Welding rod of 3 or 4 mm enters a handheld extruder through this part at up to 3.2 m/min, and must reach a 5 mm channel in an aluminium cooling body, 64 mm across, without catching. Measured back from the nose cover's front shoulder and up from the barrel's axis, the rod's line leaves that body on its left at (5.7, 2.4) mm and runs rearward, 40° outward and 4° upward, to a window in the cover's 3 mm wall with corners at (5, 7), (27.5, 12.5), (21.5, -4) and (5, -3) mm, rounded to 1 mm; the wall's outside is about 39 mm from the axis at the window's front and 43 at its rear. Make 3,000 a year, to go in from inside the cover before it slides over that body, and to bear rubbing and a user's push where it stays too cool to soften rod.

A channel at 40° through a small moulding would normally need a slide in the mould. I split it into two open scoops instead, one from outside and one from inside, which meet in a window 9.5 mm behind the cover's shoulder. Both halves of the mould then draw straight across the wall. The scoops are 5 mm wide where the rod runs, which leaves a 4 mm rod 0.5 mm a side, and they widen toward their open sides for draft.

The body is a plate 4 mm thick that fills the window. Behind the wall it stands out 1.5 mm all round, so it can't be pulled out, and the cooling body stops it from being pushed in. A spout with 1.4 mm walls carries the rod on to 0.3 mm from the cooling body, a gap that a 3 mm rod can't enter.

PA6-GF30 melts at about 220 °C, far above anything at which the rod would still be solid.

The model, in CadQuery:

```python
"""Left rod inlet. x runs rearward, with the nose cover's front shoulder at x = 205; z runs up from the barrel's axis, and left is -y."""

import math
import cadquery as cq

CORE_DRAFT = 3
BARREL_X = 26
BARREL_L = 140
SLEEVE_L = 18
RING_REAR_D = 75
COOLER_D = 64
ROD_CHANNEL_D, ROD_ANGLE, ROD_RISE, ROD_ENTRY = 5, 40, 4, 9.5
PRESS = 0.02
WALL = 3
JOINT_X, JOINT_LEAN = 264, 20  # joint of nose cover and shells
KEEL_BLEND = 12
HEAD_ROWS = [
    (-73, 18, 26, 19, 384, 397, 11),
    (-62, 25, 36, 26, 398, 412, 15),
    (-54, 31, 42, 32, 411, 425, 18),
    (-46, 37.5, 45.5, 39, 422, 436, 24),
    (-36, 43, 47.5, 44.5, 432, 441, 32),
    (-22, 45, 49, 47.5, 432, 441, 35),
    (-4, 45.5, 49.5, 48.5, 419, 437.5, 27),
    (14, 45.5, 49.5, 48.5, 402, 433, 18),
    (28, 45, 49.5, 48.5, 391, 429.5, 11),
    (35, 44.5, 49, 48, 404, 431.5, 20),
    (43, 44, 48.5, 47.5, 414, 433, 29),
    (54, 42.5, 47, 46, 412, 426, 31),
    (63, 39.5, 44, 43.5, 406, 417.5, 30),
    (70, 34, 39, 39.5, 400.5, 410, 28),
    (77, 26, 30, 32, 392, 400, 22),
]
HEAD_FRONT, HEAD_MIDDLE = 224, 305
KEEL_ROWS = ((215, -45, 7), (240, -51.5, 8), (262, -58, 10), (290, -66, 13), (320, -70, 15), (360, -68, 15), (400, -61, 13), (450, -47, 8))
NOSE_ROWS = [
    (205, 0, 0, 0, 0),
    (211, 2, 0.05, 0.08, 0.155),
    (217, 4, 0.39, 0.18, 0.31),
    (231, 9, 0.92, 0.51, 0.6),
    (247, 14.5, 1.5, 0.755, 0.85),
    (JOINT_X, JOINT_LEAN, 1, 1, 1),
]
BROW_ANGLES, SHOULDER_ANGLES = (1, 30), (30, 60)  # from the top: where the brow runs into the shoulder, and the shoulder into the flank
INLET, INLET_WINDOW_X = [(210, 7), (232.5, 12.5), (226.5, -4), (210, -3)], 214.5
INLET_T, INLET_FLANGE = 4, 1.5
DISPLAY_X = 349
COOLER_X = BARREL_X + BARREL_L


def polar(radius, angle):
    return radius * math.cos(math.radians(angle)), radius * math.sin(math.radians(angle))


def leaning(angle):
    """The upward direction, leaning rearward by an angle."""
    return cq.Vector(math.sin(math.radians(angle)), 0, math.cos(math.radians(angle)))


JOINT = cq.Plane(origin=(JOINT_X, 0, 0), xDir=(0, 1, 0), normal=leaning(90 + JOINT_LEAN).toTuple())


def side_prism(points, y0, y1, radius, grow):
    """An outline in x, z, extruded from y0 to y1."""
    return (
        cq.Workplane("XZ", origin=(0, y1, 0))
        .polyline(points)
        .close()
        .offset2D(grow, "intersection")
        .extrude(y1 - y0)
        .edges("|Y")
        .fillet(radius + grow)
    )


def smooth(rows, count):
    """Rows at even steps, on curves through the given ones that never overshoot them."""
    steps = [math.dist(a, b) for a, b in zip(rows, rows[1:])]
    rates = [[(v - u) / h for u, v in zip(a, b)] for a, b, h in zip(rows, rows[1:], steps)]
    slopes = [rates[0], *([2 * p * q / (p + q) if p * q > 0 else 0 for p, q in zip(a, b)] for a, b in zip(rates, rates[1:])), rates[-1]]
    out = []
    for i in range(count):
        s, k = i * sum(steps) / (count - 1), 0
        while k < len(steps) - 1 and s > steps[k]:
            s, k = s - steps[k], k + 1
        t, h = s / steps[k], steps[k]
        weights = ((1 + 2 * t) * (1 - t) ** 2, t * t * (3 - 2 * t), t * (1 - t) ** 2 * h, t * t * (t - 1) * h)
        out.append([sum(w * v for w, v in zip(weights, column)) for column in zip(rows[k], rows[k + 1], slopes[k], slopes[k + 1])])
    return out


def eased(corners, setbacks):
    """Control points of an open outline whose inner corners are rounded over their setbacks."""
    points = [corners[0]]
    for before, corner, after, back in zip(corners, corners[1:], corners[2:], setbacks):
        first, last = (corner + (p - corner) * min(back / (p - corner).Length, 0.36) for p in (before, after))
        points += [first, corner, last]
    return points + [corners[-1]]


def inset(net, normals, depth):
    """The net of control points moved inward by a wall's depth, each section staying in its plane."""
    out = []
    for i, (ring, normal) in enumerate(zip(net, normals)):
        turn, moved = math.copysign(1, normal.cross(ring[-1] - ring[0]).dot(ring[0] - ring[len(ring) // 2])), []
        for j, point in enumerate(ring):
            near = ring[max(j - 1, 0) : j + 2]
            legs = [(b - a).normalized() for a, b in zip(near, near[1:])]
            along = (legs[0] + legs[-1]).normalized()
            inward = normal.cross(along) * turn
            run = net[min(i + 1, len(net) - 1)][j] - net[max(i - 1, 0)][j]
            steep = min(math.hypot(1, run.dot(inward) / run.dot(normal)), 1.8)
            moved.append(point + inward * (depth * steep / along.dot(legs[0])))
        out.append(moved)
    return out


def control_curve(poles):
    """The cubic B-spline with these control points and even knots, drawn through its points at the knots."""
    last = len(poles) - 3
    points = []
    for k in range(last + 1):
        a, b, c, d, e = (min(max(k + step, 0), last) for step in (-2, -1, 0, 1, 2))
        before = poles[k] * ((d - c) / (d - a)) + poles[k + 1] * ((c - a) / (d - a))
        after = poles[k + 1] * ((e - c) / (e - b)) + poles[k + 2] * ((c - b) / (e - b))
        points.append(before * ((d - c) / (d - b)) + after * ((c - b) / (d - b)))
    tangents = [(poles[1] - poles[0]) * 3, (poles[-1] - poles[-2]) * 3]
    return cq.Edge.makeSpline(points, tangents=tangents, parameters=[float(k) for k in range(last + 1)], scale=False)


def lofted(net):
    """A body lofted through smooth sections."""
    return cq.Solid.makeLoft([cq.Wire.assembleEdges([control_curve(ring), cq.Edge.makeLine(ring[-1], ring[0])]) for ring in net])


def above(body, plane):
    """The part of a body on the side that the plane's normal points to."""
    parts = body.split(cq.Face.makePlane(None, None, plane.origin, plane.zDir)).Solids()
    return next(part for part in parts if (part.Center() - plane.origin).dot(plane.zDir) > 0)


def below_keel():
    """All that lies below the crowned face of the keel."""
    wires = []
    for x, z, change in smooth(KEEL_ROWS, 14):
        left, right = cq.Vector(x, -50, z + change), cq.Vector(x, 50, z + change)
        frame = cq.Wire.makePolygon([right, cq.Vector(x, 50, -110), cq.Vector(x, -50, -110), left])
        wires.append(cq.Wire.assembleEdges([cq.Edge.makeBezier([left, cq.Vector(x, 0, z - change), right]), *frame.Edges()]))
    return cq.Solid.makeLoft(wires)


def fade(value, start, end):
    """Rises smoothly from 0 at the start to 1 at the end."""
    share = min(max((value - start) / (end - start), 0), 1)
    return share * share * (3 - 2 * share)


def open_head():
    """The left half of the head before its crown is cut."""
    net = []
    for z, front, middle, rear, corner, back, across in smooth(HEAD_ROWS, 26):
        plan = [(HEAD_FRONT, 4), (HEAD_FRONT, -front), (HEAD_MIDDLE, -middle), (corner, -rear), (back, -across), (back + (across + 4) / 9, 4)]
        net.append(eased([cq.Vector(x, y, z) for x, y in plan], (6, 45, 9, 9)))
    half = above(lofted(net), cq.Plane.named("XZ"))
    body = above(half, JOINT).cut(below_keel()).clean().Solids()[0]
    place = cq.Vector(DISPLAY_X, -30, -65)
    crease = min(body.Edges(), key=lambda edge: (edge.positionAt(0.5) - place).Length)
    return body.fillet(KEEL_BLEND, [crease])


def joint_table():
    """The angles from the top and the radii of the head's section at the joint."""
    rim = cq.Workplane(obj=open_head()).faces(cq.selectors.ParallelDirSelector(JOINT.zDir)).val().outerWire()
    spots = [(math.hypot(p.x - JOINT_X, p.z) * math.copysign(1, p.z), -p.y) for p in rim.positions([k / 900 for k in range(900)]) if p.y < -0.01]
    return sorted((math.degrees(math.atan2(wide, high)), math.hypot(high, wide)) for high, wide in spots)


def nose_body(table, depth):
    """The nose cover's left side, which grows from the ring's circle to the head's section."""
    net, normals = [], []
    for x, lean, brow, shoulder, flank in smooth(NOSE_ROWS, 15):
        up, ring = leaning(lean), []
        for angle in range(-5, 186, 5):
            from_top = 180 - abs(180 - abs(angle))
            full = next((radius for place, radius in table if place >= from_top), table[-1][1])
            grown = brow + (shoulder - brow) * fade(angle, *BROW_ANGLES) + (flank - shoulder) * fade(angle, *SHOULDER_ANGLES)
            high, wide = polar(RING_REAR_D / 2 + (full - RING_REAR_D / 2) * grown, angle)
            ring.append(cq.Vector(x + depth * grown / 10, -wide, 0) + up * high)
        net.append(ring)
        normals.append(cq.Vector(up.z, 0, -up.x))
    return lofted(inset(net, normals, depth) if depth else net)


def on_nose(nose, x, z):
    """The point of the nose cover's left flank at x, z."""
    line = cq.Edge.makeLine(cq.Vector(x, -60, z), cq.Vector(x, -20, z))
    return cq.Vector(x, min(vertex.Y for vertex in line.intersect(nose).Vertices()), z)


def inlet_face(nose, offset=0):
    a, b, c = (on_nose(nose, *corner) for corner in INLET[:3])
    normal = (c - a).cross(b - a).normalized()
    return cq.Plane(origin=(a + normal * (offset - 0.4)).toTuple(), normal=normal.toTuple())


def rod_axis():
    """The left rod's way, from just inside the feed sleeve out to its inlet."""
    level, rise = polar(1, ROD_RISE)
    x, y = polar(level, -ROD_ANGLE)
    way = cq.Vector(x, y, rise)
    return cq.Vector(COOLER_X + SLEEVE_L, -ROD_ENTRY, 0) - way * 3, way


def inlet_scoop(out, start=INLET_WINDOW_X, grow=0):
    """The rod's way through the inlet is a scoop from outside (out 1) and one from inside (-1), which meet in a window."""
    (origin, way), r = rod_axis(), ROD_CHANNEL_D / 2 + grow
    center = origin + way * ((start - origin.x) / way.x)
    c, s = polar(1, CORE_DRAFT)
    near, far, wide = out * (r / math.cos(math.radians(ROD_ANGLE)) - r), -out * 12, r + 0.4
    # direction from the circles' centres to where the taut line touches them
    u = (r - wide) / (far - near)
    v = math.sqrt(1 - u * u)
    section = (
        cq.Workplane(cq.Plane(origin=center.toTuple(), xDir=(s, c, 0), normal=(c, -s, 0)))
        .moveTo(near + r * u, r * v)
        .lineTo(far + wide * u, wide * v)
        .threePointArc((far - out * wide, 0), (far + wide * u, -wide * v))
        .lineTo(near + r * u, -r * v)
        .threePointArc((near + out * r, 0), (near + r * u, r * v))
        .close()
        .val()
    )
    return cq.Workplane(obj=cq.Solid.extrudeLinear(section, [], way * (20 * out)))


def make_left_rod_inlet():
    table = joint_table()
    nose = nose_body(table, 0)
    behind_wall = nose_body(table, WALL).moved(cq.Location((0, 0.1, 0)))
    return (
        side_prism(INLET, -60, -20, 1, INLET_FLANGE)
        .intersect(cq.Workplane(obj=behind_wall))  # a flange behind the nose cover's wall
        .union(side_prism(INLET, -60, -20, 1, PRESS))
        .intersect(cq.Workplane(inlet_face(nose, -INLET_T)).rect(200, 200).extrude(100))
        .union(inlet_scoop(1, INLET[0][0] + 0.6, 1.4))  # carries the rod to the cooling body
        .intersect(cq.Workplane(inlet_face(nose)).rect(200, 200).extrude(-100))
        .intersect(cq.Workplane("XZ", origin=(220, -COOLER_D / 2 - 0.3, 0)).rect(200, 200).extrude(100))
        .cut(inlet_scoop(1))
        .cut(inlet_scoop(-1))
    )


result = make_left_rod_inlet()
```
